- Keeps a battery pack from knocking against the long walls of its tray when the robot is tipped or carried.
- Pack: 1 kg, two layers of round cells 19 mm across, so each side has two crowns, 19 mm apart in height.
- Tray wall: smooth, leaning by 0.7°, on average 4.2 mm from the crowns; 43 mm of height is free.
- Two places on each wall, 130 mm apart.
- Load: the long walls face the robot's nose and tail, so when it hangs nose up by its handle, 10 N rests on two of them.
- Dry, up to 45 °C while charging.
- The pack is lowered in from above after the cushions are in place.
- 120,000 a year.

The gap varies with the lean of the wall and the scatter of the pack, so a soft foam pad suits it better than a rib. It is cut from self-adhesive sheet and stays on the wall while the pack slides in.

At 6 mm thick it is squeezed to about 4.2, or by 30%, which keeps the pack held even if the gap grows by a millimetre. A square of 30 mm covers both crowns with 5.5 mm to spare above and below. With the robot hanging nose up, each of the two lower pads carries 5 N, or about 5.5 kPa over its full face.

The corners have a radius of 3 mm, so they don't lift as the pack goes past. A square also can't be stuck on the wrong way round.

The part in CadQuery (millimetres):

```python
"""Side cushion."""

import cadquery as cq

CUSHION_SIZE = 30
SIDE_CUSHION = 6


def cushion(thickness):
    return (
        cq.Workplane("XY")
        .rect(CUSHION_SIZE, CUSHION_SIZE)
        .extrude(thickness)
        .edges("|Z")
        .fillet(3)
    )


def make_side_cushion():
    return cushion(SIDE_CUSHION)


result = make_side_cushion()
```
